- Covers the middle of a drone's deck, guides its stop button and lets warm air out. Rain drips must not fall straight into the hull.
- Datum: deck plane at the disc's centre, z up, mm.
- Deck pad: an 89.4 square with 23 corner radii, turned 45°, 0.6 high.
- Air ports: four, 16 bore, on the x and y axes at radius 32, rims up to z 2.6.
- Screws: four of 2.2, on the same axes at radius 62.5.
- Duct inlets at (±91, ±91) reach out to radius 78.5; keep clear.
- Button: 16 diameter, top at z 8.8; its 19 flange rests up against the cover at z 6.95.
- Upside down, the craft (12 N) lies on this part, and the table mustn't press the button.
- 5,000 a year.

Four inlets and a central button leave a cross-shaped field. The outline is a 69 mm radius circle with four 78.5 mm arcs cut away, which gives four arms, 138 mm tip to tip. It is moulded in polycarbonate, tough enough to lie on, with a 1.4 mm wall that thins to 1.07 mm on the arms' sloping flanks.

The arms rise as a dome to z 8.5, over the air ports, and stay closed there. The lower webs between the arms carry eight vents of 12.5 by 2 mm. Air turns a corner on its way out, and a drip through a vent lands on the deck beside a raised port.

A bezel round the 16.5 mm button hole stands at z 9.1, 0.3 mm above the button, so it takes the weight when the craft is on its back. The screws sink into counterbores over solid posts. Shallow forked grooves mark the arms.

The part in CadQuery (millimetres):

```python
"""Centre cover. The deck plane, z 0 in the brief, lies at z = DECK = 102 here."""

import math
import cadquery as cq

DECK = 102
DUCT = 91
ROTORS = [(DUCT, -DUCT), (DUCT, DUCT), (-DUCT, DUCT), (-DUCT, -DUCT)]
COVER_R, COVER_SIDE_R, COVER_WALL = 69, 78.5, 1.4
CROSS_TOP, CROSS_CROWN, WEB_TOP, WEB_CROWN, CROSS_HALF = 110.5, 375, 107, 550, 21
COVER_SCREW_R, COVER_SEAT = 62.5, DECK + 1.3
VENT_R, VENT_PITCH, VENT_L, VENT_W = 40, 15, 12.5, 2
BUTTON_D = 16
BEZEL_D = 21
BEZEL_TOP = CROSS_TOP + 0.6
PASS = 2.5


def posts(d, z0, z1, points):
    """Round posts, d across, from z0 up to z1."""
    return cq.Workplane("XY", origin=(0, 0, z0)).pushPoints(points).circle(d / 2).extrude(z1 - z0)


def dome(top, radius, reach, low):
    """A round block whose top is a cap of that radius."""
    rim, half = ((r, top - radius + math.sqrt(radius ** 2 - r * r)) for r in (reach, reach / 2))
    return (
        cq.Workplane("XZ")
        .moveTo(0, top)
        .threePointArc(half, rim)
        .lineTo(reach, low)
        .lineTo(0, low)
        .close()
        .revolve(360, (0, 0, 0), (0, 1, 0))
    )


def around(part, first=0):
    """Four copies of a part, a quarter turn apart about z."""
    return cq.Compound.makeCompound(
        [part.val().moved(cq.Location((0, 0, 0), (0, 0, 1), first + a)) for a in range(0, 360, 90)]
    )


def polar(r, angle):
    return r * math.cos(math.radians(angle)), r * math.sin(math.radians(angle))


def slots(points, length, width, angle):
    """Upright slots through the whole height of the cover."""
    return (
        cq.Workplane("XY", origin=(0, 0, DECK))
        .pushPoints(points)
        .slot2D(length, width, angle)
        .extrude(CROSS_TOP - DECK)
    )


COVER_SCREWS = [polar(COVER_SCREW_R, a) for a in (0, 90, 180, 270)]


def cover_block(inset, z0, z1):
    # the circle starts on a diagonal, where the rotors cut it away
    plan = (
        cq.Sketch()
        .push([cq.Location((0, 0, 0), (0, 0, 1), 45)])
        .circle(COVER_R - inset)
        .reset()
        .push(ROTORS)
        .circle(COVER_SIDE_R + inset, mode="s")
        .reset()
        .vertices()
        .fillet(16 - inset)
        .reset()
    )
    return cq.Workplane("XY", origin=(0, 0, z0)).placeSketch(plan).extrude(z1 - z0)


def cover_crown(trim=lambda cap: cap):
    """A domed cross with sloping flanks, and a lower web in each of its corners; trim shapes the two domes first."""
    corner = (
        cq.Workplane("XY", origin=(CROSS_HALF + 40, CROSS_HALF + 40, DECK + 1))
        .placeSketch(cq.Sketch().rect(80, 80).vertices().fillet(7).reset())
        .extrude(10, taper=-50)
        .cut(trim(dome(WEB_TOP, WEB_CROWN, 90, DECK - 10)))
    )
    return trim(dome(CROSS_TOP, CROSS_CROWN, COVER_R + 3, DECK - 4)).cut(around(corner))


def creased_crown(top, radius):
    """The crown, with the creases rounded in which its flanks meet one of its two domes."""
    centre = cq.Vector(0, 0, top - radius)

    def crease(edge):
        p = edge.positionAt(0.5)
        on_dome = abs((p - centre).Length - radius) < 0.01
        return on_dome and math.hypot(p.x, p.y) < COVER_R and min(abs(p.x), abs(p.y)) > BUTTON_D / 2

    return cover_crown().edges().filter(crease).fillet(COVER_WALL / 2)


def cover_room():
    """The hollow under the cover."""
    within = cover_block(COVER_WALL, DECK - 2, CROSS_TOP + 1)

    def rim(edge):
        p = edge.positionAt(0.5)
        return p.z > DECK and math.hypot(p.x, p.y) > VENT_R

    def trim(cap):
        return within.intersect(cap).edges("not |Z").filter(rim).fillet(COVER_WALL / 2)

    return (
        cover_crown(trim)
        .intersect(creased_crown(CROSS_TOP, CROSS_CROWN))
        .translate((0, 0, -COVER_WALL))
        .cut(posts(7, DECK - 2, CROSS_TOP, COVER_SCREWS))
    )


def bezel():
    """The raised ring round the button, which keeps a table from pressing it."""
    inner, outer = BUTTON_D / 2, BEZEL_D / 2
    return (
        cq.Workplane("XZ")
        .polyline([
            (inner, CROSS_TOP - 0.8),
            (outer + 0.6, CROSS_TOP - 0.8),
            (outer - 0.7, BEZEL_TOP),
            (inner + 1, BEZEL_TOP),
            (inner, CROSS_TOP - 0.4),
        ])
        .close()
        .revolve(360, (0, 0, 0), (0, 1, 0))
    )


fork = slots([(COVER_SCREW_R - 3, 0)], 6, 1.6, 0)
for s in (1, -1):
    fork = fork.union(slots([(54.6, s * 2.3)], 8.6, 1.6, -s * 42))
fork = fork.cut(dome(CROSS_TOP - 0.45, CROSS_CROWN, COVER_R, DECK - 1))

vents = slots([(VENT_R, s * VENT_PITCH / 2) for s in (1, -1)], VENT_L, VENT_W, 90)

result = (
    cover_block(0, DECK, CROSS_TOP + 1)
    .intersect(creased_crown(WEB_TOP, WEB_CROWN))
    .cut(cover_room())
    .union(bezel().rotate((0, 0, 0), (0, 0, 1), 45))
    .cut(around(fork))
    .cut(around(vents, 45))
    .cut(posts(BUTTON_D + 0.5, DECK, CROSS_TOP + 1, [(0, 0)]))
    .cut(posts(PASS, DECK, CROSS_TOP, COVER_SCREWS))
    .cut(posts(4.6, COVER_SEAT, CROSS_TOP, COVER_SCREWS))
)
```
